- Job: carry the upper end of a sheave bracket from a mast post on a ship's deck. A tow cable rises between the two posts, so nothing may join them at this height.
- Datum: the mast's centreline; y runs outboard.
- Post: inner face at y = 350 mm, 160 mm wide fore and aft, with corners of 20 mm radius.
- Bracket: a 20 mm upright steel plate from y = 182 to 202 mm. Its aft edge meets this part 80 mm forward of the post's middle, over a height of up to 220 mm.
- Keep the space inboard of y = 170 mm free for the cable.
- Load at the bracket: up to 36 kN down and 14 kN forward.
- Salt spray, −10 to 45 °C. Everything around it is welded steel.
- Four a year.

This is a short cantilever. The bracket's middle is 158 mm from the post, so the loads give 5.7 kNm of vertical and 2.2 kNm of horizontal bending, and the bracket also twists it.

A closed square tube suits all three. I take 160 × 160 × 8 mm in S355. Its width matches the post, so its front face lies 80 mm forward of the post's middle, just where the bracket's edge arrives. With a section modulus of about 218 cm³, both moments together give some 36 MPa.

The length is the gap itself, 350 − 182 = 168 mm, which ends the tube flush with the bracket's inner face and leaves the cable's way open.

It is sawn square at both ends from stock tube and needs no other machining. The cut edges get a 0.5 mm chamfer, which takes off the burr before welding.

The post's corners are round, so the tube's front and aft walls stand off it by 4 mm at their inner faces and 20 mm at their outer faces. These two grooves must be filled with weld over the whole wall, as a plain fillet does not bridge them.

Left open at its inboard end, the tube would rust from inside in the salt spray, where no brush reaches. I therefore ask the mast's designer for an end plate, as a piece of its own: 5 mm steel with the tube's outline, welded over this end all round before painting. The tube's square end is its seat. The plate reaches to y = 177 mm, 7 mm clear of the cable's space.

The model, in CadQuery:

```python
"""Tower stub. Z runs outboard along the tube's middle, from z = 0 at the brief's y = 182 mm, and X runs forward."""

import cadquery as cq

HUB_L = 330
BUSH_LIP = 6
FORK = HUB_L / 2 + BUSH_LIP + 1  # the bracket's inner face lies 10 further outboard
EDGE_BREAK = 0.5  # it is ground off the edges of both sawn ends
TOWER = dict(w=160, h=160, wall=8, r=20)
TOWER_Y = 430


def oblong(w, h, r, length):
    return cq.Workplane("XY").rect(w, h).extrude(length).edges("|Z").fillet(r)


def stock(section, length):
    """A length of box tube."""
    w, h, wall, r = (section[k] for k in ("w", "h", "wall", "r"))
    return oblong(w, h, r, length).cut(oblong(w - 2 * wall, h - 2 * wall, r - wall, length))


TOWER_IN = TOWER_Y - TOWER["h"] / 2
BRACKET_IN = FORK + 10

result = stock(TOWER, TOWER_IN - BRACKET_IN).faces("|Z").edges().chamfer(EDGE_BREAK)
```
